- Shaft of a sealed underwater servo motor: 9.55 N m rated, 24 N m peak, 1,500 r/min.
- Datum: the motor's flange face; z runs to the rear.
- z −50 to −5: a reducer's hollow input, 24 mm bore, 8 mm key.
- z −3 to 11: two lip seals for a 25 mm shaft, with oil at 3.3 bar in front and a dry motor behind.
- z 14 to 29: bearing 6205, pushed on from the front. z 137 to 151: bearing 6204, from the rear.
- z 43 to 97: magnet rotor, 30 mm bore, glued on from the rear. Its air gap is 0.6 mm.
- z 155 to 205: brake, 14 mm bore, 5 mm key, 8 N m.
- z 205 to 231: encoder hub, 12 mm bore.
- Water may reach the oil if a seal fails.
- 120 a year.

Strength isn't the problem. Behind the 8 mm keyseat a core of 20 mm is left, where 24 N m gives 15 MPa; at the brake's key an 11 mm core takes 8 N m at 31 MPa. Running true and sealing decide the shaft.

Stainless 420 resists fresh water and can be hardened. The seals' track is hardened and ground so that the lips don't wear a groove. It measures 24.9 mm, ground within 0.02 mm either way. That is 0.1 mm under the bearing seat behind it, so the front bearing passes over it without scoring it. Lips for a 25 mm shaft need h11, 24.87 to 25 mm: a track of 24.8 mm would miss that by 0.07 mm, and they would press too lightly to be trusted against the oil.

Every diameter steps down from one collar of 32.5 mm between the front bearing and the rotor. The front bearing stops against the collar from one side and the rotor from the other; the rear bearing stops at a 26 mm shoulder. Each part slides on from its own end over smaller seats. The shaft is 277 mm long, turned from both ends. Track and seats are ground between centres, which keeps the rotor central in its 0.6 mm gap.

The model, in CadQuery:

```python
"""Rotor shaft."""

import cadquery as cq

FLANGE_T = 10
SPIGOT_L = 19
STACK_AT = 45
STACK_L = 50
SHIELD_AT = 132
SHIELD_BAND = 4
BRAKE_L = 50
ENCODER_L = 30
BRAKE_AT = SHIELD_AT + SHIELD_BAND + SPIGOT_L
ENCODER_AT = BRAKE_AT + BRAKE_L
KEYWAY = {5: (3, 2.3), 8: (4, 3.3)}  # DIN 6885: depth in the shaft, in the hub
BEARINGS = {6004: (20, 42, 12), 6204: (20, 47, 14), 6205: (25, 52, 15), 6206: (30, 62, 16)}
SEAL_RELIEF = 0.1  # a seal's track lies this much under the bearing seat beside it, so that the bearing passes without scoring it; the lips need h11
EDGE = 0.5  # lead-in on every turned edge


def steps(start, *runs):
    """Diameters along z, each given with the place where it ends."""
    return [(d, a, b) for (d, b), a in zip(runs, (start, *(end for _, end in runs)))]


def flank(runs):
    """Radius and z of the corners of an outside, every proud edge chamfered; a low step is one taper."""
    points = []
    for k, (d, a, b) in enumerate(runs):
        rise = [max((d - runs[j][0]) / 2, 0) if 0 <= j < len(runs) else EDGE for j in (k - 1, k + 1)]
        cut = [step if step <= 2.1 * EDGE else EDGE for step in rise]
        points += [(d / 2 - cut[0], a), (d / 2, a + cut[0]), (d / 2, b - cut[1]), (d / 2 - cut[1], b)]
    return list(dict.fromkeys((round(r, 4), round(z, 4)) for r, z in points))


FLANGE_BACK = FLANGE_T + SPIGOT_L
FRONT_BEARING_AT = FLANGE_BACK - BEARINGS[6205][2]
REAR_BEARING_AT = BRAKE_AT - 4 - BEARINGS[6204][2]
ROTOR_AT, ROTOR_L = STACK_AT - 2, STACK_L + 4
ROTOR_SHAFT = steps(
    -50, (23.98, -4), (25 - SEAL_RELIEF, FRONT_BEARING_AT - 1), (25.01, FLANGE_BACK), (32.5, ROTOR_AT), (29.96, ROTOR_AT + ROTOR_L),
    (26, REAR_BEARING_AT), (20.01, BRAKE_AT - 2), (13.98, ENCODER_AT - 4), (11.97, ENCODER_AT + ENCODER_L - 8))
ROTOR_KEYS = ((24, -27, 8, 40), (14, BRAKE_AT + 17, 5, 16))  # diameter, at, width, length


def make_rotor_shaft():
    start, end = ROTOR_SHAFT[0][1], ROTOR_SHAFT[-1][2]
    shaft = (
        cq.Workplane("XZ")
        .polyline([(0, start), *flank(ROTOR_SHAFT), (0, end)])
        .close()
        .revolve(360, (0, 0), (0, 1))
    )
    for d, at, width, length in ROTOR_KEYS:
        shaft = shaft.cut(
            cq.Workplane("YZ", origin=(d / 2 - KEYWAY[width][0], 0, at))
            .slot2D(length, width, 90)
            .extrude(width)
        )
    return shaft


result = make_rotor_shaft()
```
